Each drive wheel of a 3.3 kg floor robot needs a rigid centre for its soft tyre. Distances run inward along the axle from the face of the swing arm.

- Tyre: moulded on, tread 66 mm across, from 1.5 to 19.5 mm. It needs about 5 mm of soft material.
- Axle end: from 5.3 to 14 mm, 7.5 mm round with two flats 5.4 mm apart at the tip, each side tapering 0.5 degrees. It has a pilot for a 2.9 x 9.5 mm tapping screw with a 5.5 mm head.
- A gate mark up to 0.6 mm high stands on the axle's end, 2.5 mm off centre along the flats. The hub may go on either way round.
- The arm has a fixed boss 21 mm from the axle, reaching out 3.6 mm, and another round the axle, 14.4 mm across, reaching out 5 mm.
- Load 16 N; peak torque 0.7 N·m.
- Hair, dust and damp.
- 800,000 a year.

Torque passes through the two flats. They bear over 8.7 mm of length, with an edge pressure of about 1.5 x 700 / (2.6² x 8.7) = 18 MPa at the peak. ABS takes that, so no metal insert is needed.

The hub is a cup of 56 mm, which leaves 5 mm for the tyre. Its closed face, 2 mm thick, points inward and keeps hair out of the spokes. The rim is about 2 mm thick.

Six spokes, 1.3 mm thick at the root, tie the rim to a centre boss. They stop 6 mm from the arm, so they pass its fixed boss 21 mm out with 2.4 mm to spare, and the one round the axle with 1 mm. The hub's centre boss ends 5.3 mm from the arm, 0.3 mm clear of the latter.

The screw's head sinks into the flat face and clamps a 2 mm web against the axle's end. A groove 0.7 mm deep runs across that web to both sides of the centre, so the gate mark fits whichever way the hub is put on.

Everything draws along the axle, so the mould has two plain halves. The gate is on the rim, where the tyre hides it.

The part in FreeCAD (millimetres):

```python
"""Wheel hub. z = 0 is the face of the swing arm and z runs outward, so distances inward from the arm are negative here."""

import math
import FreeCAD as App
import Part
from FreeCAD import Vector

WALL = 2.0
DRAFT = 0.5
COVE = 1.0
GATE_ROOM = 0.7  # room for the mark that a gate leaves
BIG_CLEAR = 3.2
WHEEL_W = 18.0
WHEEL_X = 109.0
HUB_R = 28.0
ARM_X = 128.5

ORIGIN = Vector(0, 0, 0)
X_AXIS = Vector(1, 0, 0)
Z_AXIS = Vector(0, 0, 1)


def block(x0, x1, y0, y1, z0, z1, draft=DRAFT):
    """A block with these sizes at z0 that narrows toward z1."""
    less = (z1 - z0) * math.tan(math.radians(draft))
    # a wedge tapers along y, so it is drawn lying down and then stood up
    wedge = Part.makeWedge(x0, z0, -y1, -y1 + less, x0 + less,
                           x1, z1, -y0, -y0 - less, x1 - less)
    return wedge.rotated(ORIGIN, X_AXIS, 90)


def pocket(x0, x1, y0, y1, z0, z1, draft=DRAFT):
    """A room with these sizes at its floor z0 that widens toward its mouth z1."""
    return block(x0, x1, y0, y1, z0, z1, -draft)


def post(x, y, z0, z1, d, draft=DRAFT):
    """A boss or cored hole from z0 to z1, where it is d across."""
    length = abs(z1 - z0)
    more = length * math.tan(math.radians(draft))
    return Part.makeCone(d / 2 + more, d / 2, length, Vector(x, y, z0), Vector(0, 0, z1 - z0))


def eased(solid, z, r=COVE):
    """The solid with its edges at height z rounded; as a room, it leaves a cove there."""
    return solid.makeFillet(r, [e for e in solid.Edges if abs(e.CenterOfMass.z - z) < 1e-4])


def axle_end(grow=0.0):
    """The axle's end with two flats, which turns the hub."""
    # turned so that the cone's seam falls where the flats cut it away
    cone = post(0, 0, -5.3, -14, 7.5 + grow).rotated(ORIGIN, Z_AXIS, 90)
    return cone.common(pocket(-5, 5, -2.7 - grow / 2, 2.7 + grow / 2, -14, -5.3))


def hub_envelope():
    return post(0, 0, WHEEL_X - ARM_X, WHEEL_X - ARM_X + WHEEL_W, 2 * HUB_R)


face = WHEEL_X - ARM_X
hub = hub_envelope()
hub = hub.cut(eased(post(0, 0, face + WHEEL_W, face + WALL, 2 * (HUB_R - WALL) - 0.3, 1), face + WALL))

spoke = block(5, HUB_R - 1, -0.65, 0.65, face + 1, -6)
spokes = [spoke.rotated(ORIGIN, Z_AXIS, 60 * k) for k in range(6)]
hub = hub.multiFuse([post(0, 0, face + 1, -5.3, 11.4)] + spokes).removeSplitter()

hub = hub.cut(axle_end(0.1))
hub = hub.cut(post(0, 0, face, -16, 6.6))
hub = hub.cut(Part.makeCylinder(BIG_CLEAR / 2, 2, Vector(0, 0, -16)))
# a groove for the gate mark on the axle's end
hub = hub.cut(Part.makeBox(7.2, 2.2, GATE_ROOM, Vector(-3.6, -1.1, -14 - GATE_ROOM)))

result = hub.removeSplitter()
Part.show(result)
```
